This cover closes the opening under a small camera drone and carries its video electronics. Heights run up from the outer skin, y runs back from the opening's front edge, and x from its centreline.

- Opening: 23 x 52 mm, corner radius 2. A ledge 1 mm wide runs all round at height 1.0.
- Two bosses with 1.1 mm holes face down at height 2.5, at y 2.7 and 49.3. Each stands in a recess 5.2 mm across, whose wall is 1 mm thick and runs from height 1.0 to 3.5.
- Downward camera: body 8 x 8 x 3 mm, barrel 6 mm across and 3.4 long, axis at y 11.5. The lens must not touch the floor in a landing.
- Video module: board 20 x 26 x 0.8 mm with its front edge at y 18.5, parts 3.2 mm high on top, 1.6 mm holes at (7.5, 27) and (-7.5, 42). It gives off up to 1 W.
- Its wire antenna, 0.6 mm thick, runs forward beside the camera.
- The battery's floor is at height 10.
- The cover comes off for service. 200,000 a year.

The cover is a tray that drops out with all its electronics, so everything mounts on its inner face. I mould it in ABS, 1.0 mm thick to match the ledge, so that it lies flush. It is 0.1 mm smaller than the opening on every side.

Two cups, 5 mm across, rise to the shell's bosses. They sink the screw heads within the skin. The camera drops into an 8.2 mm square pocket on a short tube, with its seat at height 4.2. The 3.4 mm barrel then ends 0.8 mm inside the skin. The pocket's four lugs are 0.8 mm thick. At 1.1 mm the front one would run 0.05 mm into the wall of the front screw recess, which ends at y 6.3; at 0.8 mm it clears that wall by about 0.25 mm.

The module stands on two 3.2 mm posts at height 4.3. That gives a 4 mm screw its full grip, leaves 0.6 mm of skin under the hole and keeps the module's top at 8.3, clear of the battery. Seven slots under the module let its heat out. The antenna is woven between three small pegs, which hold it without glue. They stand at x 7.6 and 9.0, so that it has to bend 0.6 mm round them. With the pegs 0.3 mm further out on each side, the lane between them would be 0.6 mm wide, just the wire's thickness, and the wire would lie straight and could slip out.

Every feature follows one direction of pull. The cups, posts and pegs have 0.5° of draft, because straight sides up to 3.3 mm tall would drag as the part leaves the mould.

The part in CadQuery (millimetres):

```python
"""Belly cover. The outer skin lies at z = 1.5 and the opening's front edge at y = 1."""

import math
import cadquery as cq

WALL = 1.0
DRAFT = 0.7
PLAY = 0.1
SMALL_PILOT, SMALL_CLEAR, SMALL_SUNK = 1.1, 1.6, 3.0
BELLY_Z = 1.5
MODULE_SIDE, MODULE_BARREL = 8, 6  # camera modules
HATCH_HALF, HATCH_Y0, HATCH_Y1 = 11.5, 1, 53
HATCH_SCREWS = [(0, 3.7), (0, 50.3)]
HATCH_CUP, HATCH_SEAT = 5, 4
CAMERA_Y, CAMERA_Z = 12.5, 5.7
HATCH_VENTS = range(21, 46, 4)
VIDEO_Z = 5.8
VIDEO_SCREWS = [(7.5, 28), (-7.5, 43)]
VIDEO_ANTENNA = 8.3
VIDEO_PEGS = (13, 9.5, 6)


def slope(degrees):
    return math.tan(math.radians(degrees))


def peg(d, z0, z1, spots, draft=0.5):
    """Round bosses or core pins, d across at z0, narrowing toward z1 by draft."""
    return (
        cq.Workplane("XY", origin=(0, 0, z0))
        .pushPoints(spots)
        .circle(d / 2)
        .extrude(z1 - z0, taper=draft)
    )


top = BELLY_Z + WALL
side = MODULE_SIDE / 2 + PLAY
rim = CAMERA_Z + 1.3

cover = (
    cq.Workplane("XY", origin=(0, (HATCH_Y0 + HATCH_Y1) / 2, BELLY_Z))
    .rect(2 * (HATCH_HALF - PLAY), HATCH_Y1 - HATCH_Y0 - 2 * PLAY)
    .extrude(WALL)
    .edges("|Z")
    .fillet(2 - PLAY)
)
vents = (
    cq.Workplane("XY")
    .pushPoints([(0, y) for y in HATCH_VENTS])
    .rect(11, 2.2)
    .extrude(5)
)
cover = cover.cut(vents)

# counterbored holes that are entered from below
seat = HATCH_SEAT - WALL
cover = (
    cover.union(peg(HATCH_CUP, top, HATCH_SEAT, HATCH_SCREWS))
    .cut(peg(SMALL_SUNK + 2 * (seat - 1) * slope(DRAFT), 1, seat, HATCH_SCREWS, DRAFT))
    .cut(cq.Workplane("XY").pushPoints(HATCH_SCREWS).circle(SMALL_CLEAR / 2).extrude(5))
)

# pilot holes with a lead-in
r = SMALL_PILOT / 2
floor = BELLY_Z + 0.6
pilot = (
    cq.Workplane("XZ")
    .polyline([
        (0, VIDEO_Z + 1),
        (r + 0.2, VIDEO_Z + 1),
        (r + 0.2, VIDEO_Z),
        (r, VIDEO_Z - 0.2),
        (r, floor),
        (0, floor),
    ])
    .close()
    .revolve(360, (0, 0, 0), (0, 1, 0))
)
cover = cover.union(peg(3.2, top, VIDEO_Z, VIDEO_SCREWS))
for x, y in VIDEO_SCREWS:
    cover = cover.cut(pilot.translate((x, y, 0)))

# the antenna is woven between them
antenna_pegs = [(VIDEO_ANTENNA - 0.7 * (-1) ** k, y) for k, y in enumerate(VIDEO_PEGS)]
cover = cover.union(peg(1.4, top, top + 2.5, antenna_pegs))

# the lens stays 0.8 within the skin
camera = [(0, CAMERA_Y)]
barrel = peg(MODULE_BARREL + 2.5 + 2 * (CAMERA_Z - top) * slope(0.5), top, CAMERA_Z, camera)
spread = 2 * (rim - top) * slope(DRAFT)
ribs = (
    cq.Workplane("XY", origin=(0, CAMERA_Y, top))
    .polarArray((3.5 + side + 0.8) / 2, 0, 360, 4)
    .rect(side + 0.8 - 3.5 + spread, 2.4 + spread)
    .extrude(rim - top, taper=DRAFT)  # the front one clears the screw recess
)
module = (
    cq.Workplane("XY", origin=(0, CAMERA_Y, CAMERA_Z))
    .rect(2 * side, 2 * side)
    .extrude(rim - CAMERA_Z)
)
lens = peg(MODULE_BARREL + 0.3 + 2 * CAMERA_Z * slope(0.5), 0, CAMERA_Z, camera)

result = cover.union(barrel).union(ribs).cut(module).cut(lens)
```
